A pool robot is too heavy under water and needs lift high up on its left side: at least 340 cm³ of displacement. 40,000 a year.

Distances are outward from the robot's middle, y forward from the rear axle, z up from the floor. The part sits under the upper shell's deck, whose underside falls from z 267 at the rear to about 251 at y 205. Two round screw wells hang from the deck, 102 out, at y 78 and 226. They are about 12.5 mm across at z 205 and thicken upward to nearly 14.

The shell's side wall is 101 out at y 5, 112 at y 55, 118 at y 155 and 116 at y 205. Inboard, the pump's shroud reaches 39 out near y 50, the filter 85 from y 95 to 252, and its latch 93 near y 173. A handle hook dips through a slot in the deck at y 153 to 166, 99 to 107 out, down to z 253, and its toe reaches back to y 147 below the deck. Water must not leak in through that slot.

Closed-cell foam gives lift that a scratch or crack can't flood, unlike a hollow box. It is moulded, because the outline follows the shell outside and steps round the filter inside.

The plan area is about 72 cm². From z 205 up to the sloping deck, less holes and pocket, that leaves about 386 cm³ by estimate. It is widest at the rear, beside the pump, where there is most room.

Two holes, 11.2 mm at the bottom, are more than 1 mm tighter than the wells, so the block holds by its own squeeze and needs no screws. The holes flare toward the top; this leads them on to the wells and clears the wells' thick roots. The top is 0.15 mm high against the deck, so it bears there. A closed pocket takes the hook and shuts the slot against the suction.

The model, in CadQuery:

```python
"""Left float."""

import math
import cadquery as cq

WALL = 2.5
DRAFT = 0.011
SEAM = 0.3  # gap that shows between two shells
FAR = 400  # reach of a tool that cuts right through
LID_Y = 42
LID_SEAM = [(LID_Y, 269.7), (110, 269, 60), (205, 254, 34), (262, 240, 6), (330, 240)]
WELL_X = 102
WELLS = [(WELL_X, 78, 165), (WELL_X, 226, 157)]  # x, y, z of the upper shell's screws
FLOAT = [(100, 8, 6), (111.5, 55, 10), (117, 105, 10), (117.5, 160, 10), (115.5, 205, 10), (112, 238, 5), (90, 238, 4), (90, 215, 2), (94, 208, 2), (94, 100, 3), (88, 88, 3), (62, 88, 6), (62, 8, 6)]
FLOAT_Z, FLOAT_LEAD_INS = 205, (246, 226)  # its holes widen from these heights up, and clear the wells' roots
PIVOT = (151, 270.5)
HOOK_X = (99.3, 106.3)
HOOK_R = (12, 17.5)


def padded(corners):
    return [(*c, 0)[:3] for c in corners]


def toward(a, b, distance):
    """The point at a distance from a on the way to b."""
    t = distance / math.dist(a[:2], b[:2])
    return a[0] + (b[0] - a[0]) * t, a[1] + (b[1] - a[1]) * t


def profile(wp, corners):
    """A closed wire through corners (u, v, blend). blend: how far from the corner its rounding starts."""
    corners = padded(corners)
    for i, corner in enumerate(corners):
        u, v, blend = corner
        start = toward(corner, corners[i - 1], blend)
        end = toward(corner, corners[(i + 1) % len(corners)], blend)
        wp = wp.lineTo(*start) if i else wp.moveTo(*start)
        if blend:
            wp = wp.bezier([(u, v), end], includeCurrent=True)
    return wp.close()


def inset(corners, by):
    """An anticlockwise outline moved inward."""
    corners, moved = padded(corners), []
    for before, (u, v, blend), after in zip(corners[-1:] + corners, corners, corners[1:] + corners[:1]):
        a, b = math.atan2(v - before[1], u - before[0]), math.atan2(after[1] - v, after[0] - u)
        turn = math.remainder(b - a, math.tau) / 2
        reach = by / math.cos(turn)
        moved.append((u - reach * math.sin(a + turn), v + reach * math.cos(a + turn), blend and max(blend - by * math.tan(turn), 0.8)))
    return moved


def upright(corners, z0, z1, draft):
    """A plan drawn from z0 up to z1, narrowing by draft on the way."""
    wp = profile(cq.Workplane("XY", origin=(0, 0, z0)), corners)
    wp = profile(wp.workplane(offset=z1 - z0), inset(corners, draft * (z1 - z0)))
    return wp.loft(ruled=True)


def pin(centre, d, z0, z1, draft):
    """A round core pin, d across at z0 and narrowing by draft toward z1."""
    length = z1 - z0
    return cq.Workplane(obj=cq.Solid.makeCone(d / 2, d / 2 - draft * length, length, cq.Vector(*centre, z0)))


def rectangle(u0, u1, v0, v1, blend=0):
    return [(u1, v0, blend), (u1, v1, blend), (u0, v1, blend), (u0, v0, blend)]


def make_right_float():
    """Closed-cell buoyancy block, pushed on to two screw wells. It bears under the deck, where its pocket shuts the hook's slot."""
    body = upright(FLOAT, FLOAT_Z, LID_SEAM[0][1] - WALL - SEAM + 0.1, DRAFT)

    above = [(y, z - WALL - SEAM + 0.15, *rest) for y, z, *rest in LID_SEAM] + [(330, 330), (LID_Y, 330)]
    body = body.cut(profile(cq.Workplane("YZ"), above).extrude(FAR, both=True))

    for (x, y, _), lead_in in zip(WELLS, FLOAT_LEAD_INS):
        body = body.cut(pin((x, y), 11.2, FLOAT_Z - 1, 280, -DRAFT))
        body = body.cut(pin((x, y), 11.2, lead_in, 280, -0.1))

    y, z = PIVOT
    pocket = rectangle(HOOK_X[0] - 1, HOOK_X[1] + 1, y - 8, y + HOOK_R[1] + 1, 2)
    return body.cut(upright(pocket, z - HOOK_R[1] - 1.5, 280, -DRAFT))


result = make_right_float().mirror("YZ")
```
